- Hip joint of a toy figure: grips a ball on the body and carries a leg. Three per figure, 300,000 a year.
- Datum: the ball's centre, with the leg running down from it.
- Ball: ABS, 16.0 mm, on a 6.6 mm neck. The neck grows into a 9.5 mm arm 11 mm from the centre.
- Leg tube: ABS, its mouth 17.5 mm below the centre. Bore 7.0 mm, narrowing 0.5° a side from 4.3 mm deep, free to 14.4 mm. From 10.8 mm deep it has two flats, on neighbouring sides, 2.75 mm from the axis; each of the other two sides has a latch window 3.2 mm wide, 4.9 to 7.5 mm deep, and the leg may latch at either.
- The leg swings at least 85° each way in one plane and 35° across it, and rolls freely.
- It must hold 3.7 N mm by friction, twice over, for years and without grease.
- Ball and tube each come off by hand at 10 to 35 N.

A full ring that reaches past the ball's equator would stop the neck at about 46°. So a slot parts the cup into two jaws, and the neck swings down into it, 97° each way.

Acetal suits jaws that must spring for years, and it slides dry on ABS. The cup is 21 mm across, at least 0.5 mm clear of the arm. Each jaw has one lip; the mouth is 14.5 mm, so the ball keeps each lip sprung by 0.26 mm and is drawn down onto a dished seat. I estimate 30 N mm of hold and 22 N to pull off, both to be tested.

The lips are undercuts. Two slots through the cup's underside let blades form them, so nothing is stripped from the mould.

The stem ends in a 6.9 mm plug, 14 mm long, with three flats against twist. Its sprung tongue carries a barb with a 42° return, which lets go at a firm pull. Pockets core the stem.

CAD program (CadQuery, mm):

```python
"""Socket. A cup with two sprung jaws, on a cored stem that ends in a plug."""

import math
import cadquery as cq

BALL_D = 16
TUBE_D = 9.5
EDGE_R = 0.5
DRAFT, TUBE_DRAFT = 1, 0.7
PLUG_D, PLUG_L, BORE_D = 6.9, 14, 7
BORE_DRAFT, DRAWN_L = 0.5, 6.5  # bore and plug taper alike, from so far before the key
LEAD_IN = 0.3
TONGUE_TIP, TONGUE_ROOT = 4.9, 11.8  # from the shoulder: the plug is whole where it leaves the port
TIP_T, ROOT_T, SLIT_W = 0.9, 1.6, 1  # the tongue tapers, and bends 0.35 at a strain of 1%
SLIT_RUN_OUT, SLIT_R = 1.2, 1.2  # eases the notch in front of the tongue
BACK_T, BACK_FROM, BACK_TO = 1.8, 1, 9.5  # a second slit cores the plugs of the legs
BARB_H, BARB_W, BARB_LAND, BARB_LEAD = 0.45, 2.6, 0.3, 25
ACETAL_RETURN = 42
KEY_AT, KEY_L = 2.7, 3.5  # three flats on the nose carry the twist, and let it in only with the barb at a window
CUP_D = 21
MOUTH_D, MOUTH_Z = 14.5, 2.75  # one lip in each jaw, 20 degrees past the equator, drawn relaxed: the ball springs it out by 0.26
GRIP_W, GRIP_SLOPE, MOUTH_LEAD = 4.4, 22, 45  # the lips draw the ball down onto its seat
SEAT_D, SEAT_FOOT_D = 4.4, 7  # a dished boss on the cup's floor
CUP_WALL, CUP_FLOOR = 1.5, 8.2  # low down the cup is thin enough to spring
CUP_OVAL = (9.2, 7.9)  # the room round the ball: half sizes along and across the slot
PASS_AT, PASS_W, PASS_T = 7.3, 5.6, 1.4  # a slot in the cup's underside lets the mould form each lip
JAW_TOP, JAW_ARCH = 3.1, 11.5  # the arch leaves a blunt land along each jaw's rim
JAW_BEVEL = [(-18, 18, 30), (3.4, 6.9, 7.9)]  # two ovals: z, half size along the slot, half size across it
SLOT_W, SLOT_DEPTH, JAW_R = 7.8, 4.4, 3.5  # measured where the slot's two ends are SLOT_AT apart
SLOT_AT, SLOT_FLARE = 14, 18
STEM_END, STEM_R = 17.5, 1.2
POCKET_AT, POCKET_W = 1.6, 4
POCKETS = [(0, 5.6, -2.4), (-90, 5, 1)]  # turn from the slot, length, floor from the stem's axis
KEY_FROM = PLUG_L - KEY_L


def tan(degrees):
    return math.tan(math.radians(degrees))


def turned(points):
    """A solid of revolution about Z through the corners (r, z)."""
    return cq.Workplane("XZ").polyline(points).close().revolve(360, (0, 0, 0), (0, 1, 0))


def spun(solid, angle):
    """A solid turned about Z."""
    return solid.rotate((0, 0, 0), (0, 0, 1), angle)


def near(x, y):
    """Selects the corner of a sketch at a point."""
    return cq.selectors.NearestToPointSelector((x, y, 0))


def rounded(width, height, radius):
    """A rectangle with round corners."""
    return cq.Sketch().rect(width, height).vertices().fillet(radius)


def ovals(low, high):
    """A straight-sided solid between two ovals, each given as z and its half sizes along x and y."""
    return (
        cq.Workplane("XY", origin=(0, 0, low[0]))
        .ellipse(low[1], low[2])
        .workplane(offset=high[0] - low[0])
        .ellipse(high[1], high[2])
        .loft(ruled=True)
    )


def barrel(d, key, end):
    """The round body of a plug or bore whose key begins at a depth: straight at the mouth, and drafted further in."""
    r, start = d / 2, key - DRAWN_L
    return spun(turned([(0, 0), (r, 0), (r, start), (r - (end - start) * tan(BORE_DRAFT), end), (0, end)]), 180)


def plug(back_angle, cored_from):
    """The set's plug: a solid root, a keyed nose, and a tongue that is rooted in the nose and carries a barb, curved like the bore."""
    r, deep = PLUG_D / 2, 2 * BARB_H
    rise = TONGUE_TIP + BARB_H / tan(back_angle)
    land = rise + BARB_LAND
    root = r - (TONGUE_ROOT - KEY_FROM + DRAWN_L) * tan(BORE_DRAFT) - ROOT_T
    notch = (r - TIP_T - SLIT_W, TONGUE_TIP - LEAD_IN)
    tongue = [(PLUG_D, TONGUE_TIP), (r - TIP_T, TONGUE_TIP), (root, TONGUE_ROOT)]
    outline = [*tongue, (root - SLIT_W, TONGUE_ROOT), notch, (PLUG_D, notch[1] - 2 * SLIT_RUN_OUT), tongue[0]]
    slit = (
        cq.Sketch()
        .polygon(outline)
        .vertices(">Y")
        .fillet(0.4 * SLIT_W)
        .reset()
        .vertices(near(*notch))
        .fillet(SLIT_R)
    )
    front = cq.Workplane("XZ").placeSketch(slit).extrude(PLUG_D, both=True)
    back = (
        cq.Workplane("XZ")
        .center(BACK_T + SLIT_W / 2 - r, (cored_from + BACK_TO) / 2)
        .slot2D(BACK_TO - cored_from, SLIT_W, 90)
        .extrude(PLUG_D, both=True)
    )
    barb = (
        turned([
            (0, rise - deep / tan(back_angle)),
            (r - deep, rise - deep / tan(back_angle)),
            (r, rise),
            (r, land),
            (r - deep, land + deep / tan(BARB_LEAD)),
            (0, land + deep / tan(BARB_LEAD)),
        ])
        .translate((BARB_H, 0, 0))
        .intersect(cq.Workplane().box(PLUG_D, BARB_W, PLUG_L, centered=(False, True, False)))
    )
    part = barb.union(barrel(PLUG_D, KEY_FROM, PLUG_L))
    flat = cq.Workplane(origin=(KEY_AT, 0, KEY_FROM)).box(BORE_D, BORE_D, PLUG_L, centered=(False, True, False))
    for side in (90, 180, 270):
        part = part.cut(spun(flat, side))
    return part.faces(">Z").edges().chamfer(LEAD_IN).cut(front).cut(back)


def pocket(turn, length, floor, reach=TUBE_D):
    """A pocket that cores the socket's stem."""
    grown = 2 * (reach - TUBE_D / 2) * tan(TUBE_DRAFT)
    part = (
        cq.Workplane("YZ", origin=(reach, 0, POCKET_AT + POCKETS[0][1] / 2 - STEM_END))
        .placeSketch(rounded(POCKET_W + grown, length + grown, EDGE_R + grown / 2))
        .extrude(floor - reach, taper=TUBE_DRAFT)
    )
    return spun(part, turn)


def cup_skin():
    """The outside of the socket: a ball on a stem. An oval bevel rounds the jaws down toward the slot."""
    cup, r, top = CUP_D / 2, TUBE_D / 2, JAW_BEVEL[-1][0]
    neck = (r, -math.sqrt(cup**2 - r**2))
    section = (
        cq.Sketch()
        .arc((math.sqrt(cup**2 - top**2), top), (cup, 0), neck)
        .segment((r, -STEM_END))
        .segment((0, -STEM_END))
        .segment((0, top))
        .close()
        .assemble()
        .vertices(near(*neck))
        .fillet(STEM_R)
        .reset()
        .vertices(near(r, -STEM_END))
        .fillet(EDGE_R)
    )
    arch = cq.Workplane("XZ", origin=(0, 0, JAW_TOP - JAW_ARCH)).circle(JAW_ARCH).extrude(CUP_D, both=True)
    return (
        cq.Workplane("XZ")
        .placeSketch(section)
        .revolve(360, (0, 0, 0), (0, 1, 0))
        .intersect(ovals(*JAW_BEVEL))
        .intersect(arch)
    )


def cup_room():
    """The inside of the cup. It touches the ball only with a seat on its floor and a lip in each jaw."""
    ball, mouth, shell, seat = BALL_D / 2, MOUTH_D / 2, CUP_D / 2 - CUP_WALL, SEAT_D / 2
    reach = shell - mouth
    oval = ovals(*[(z, *(half + z * tan(DRAFT) for half in CUP_OVAL)) for z in (-shell, ball)])
    lips = turned([
        (mouth, MOUTH_Z),
        (shell, MOUTH_Z + reach / tan(MOUTH_LEAD)),
        (shell, MOUTH_Z - reach / tan(GRIP_SLOPE)),
    ]).intersect(cq.Workplane().box(GRIP_W, CUP_D, CUP_D))
    return (
        cq.Workplane("XZ")
        .moveTo(0, -ball)
        .threePointArc((seat / 2, -math.sqrt(ball**2 - (seat / 2) ** 2)), (seat, -math.sqrt(ball**2 - seat**2)))
        .lineTo(SEAT_FOOT_D / 2, -CUP_FLOOR)
        .lineTo(math.sqrt(shell**2 - CUP_FLOOR**2), -CUP_FLOOR)
        .threePointArc((shell * math.sqrt(0.5), -shell * math.sqrt(0.5)), (shell, 0))
        .lineTo(shell, ball)
        .lineTo(0, ball)
        .close()
        .revolve(360, (0, 0, 0), (0, 1, 0))
        .intersect(oval)
        .cut(lips)
    )


def lip_pass(reach=CUP_D):
    """The slot that comes up through the cup to the underside of the +y lip."""
    mouth, grown = MOUTH_D / 2, 2 * reach * tan(TUBE_DRAFT)
    under = turned([
        (0, MOUTH_Z),
        (mouth, MOUTH_Z),
        (mouth + reach * tan(GRIP_SLOPE), MOUTH_Z - reach),
        (0, MOUTH_Z - reach),
    ])
    return (
        cq.Workplane("XY", origin=(0, PASS_AT, MOUTH_Z - reach))
        .placeSketch(rounded(PASS_W + grown, PASS_T + grown, EDGE_R + grown / 2))
        .extrude(reach, taper=TUBE_DRAFT)
        .intersect(under)
    )


def jaw_slot():
    """The +x half of the flared slot in which the ball's neck swings."""
    flare = (CUP_D - SLOT_AT) * tan(SLOT_FLARE) / 2
    side, corner, axle = SLOT_W / 2 + flare, JAW_R - flare, SLOT_W / 2 - SLOT_DEPTH
    top = axle + corner
    bulge = corner * math.sqrt(0.5)
    return (
        cq.Workplane("YZ", origin=(CUP_D / 2, 0, 0))
        .moveTo(-side, axle)
        .threePointArc((0, axle - side), (side, axle))
        .threePointArc((side + corner - bulge, axle + bulge), (side + corner, top))
        .lineTo(CUP_D, top)
        .lineTo(CUP_D, CUP_D)
        .lineTo(-CUP_D, CUP_D)
        .lineTo(-CUP_D, top)
        .lineTo(-side - corner, top)
        .threePointArc((-side - corner + bulge, axle + bulge), (-side, axle))
        .close()
        .extrude(-CUP_D / 2, taper=SLOT_FLARE)
    )


socket = cup_skin().cut(cup_room())
for half_turn in (0, 180):
    socket = socket.cut(spun(jaw_slot(), half_turn)).cut(spun(lip_pass(), half_turn))
for sizes in POCKETS:
    socket = socket.cut(pocket(*sizes))
stem_plug = plug(ACETAL_RETURN, BACK_FROM).rotate((0, 0, 0), (0, 1, 0), 180).translate((0, 0, -STEM_END))

result = socket.union(stem_plug)
```
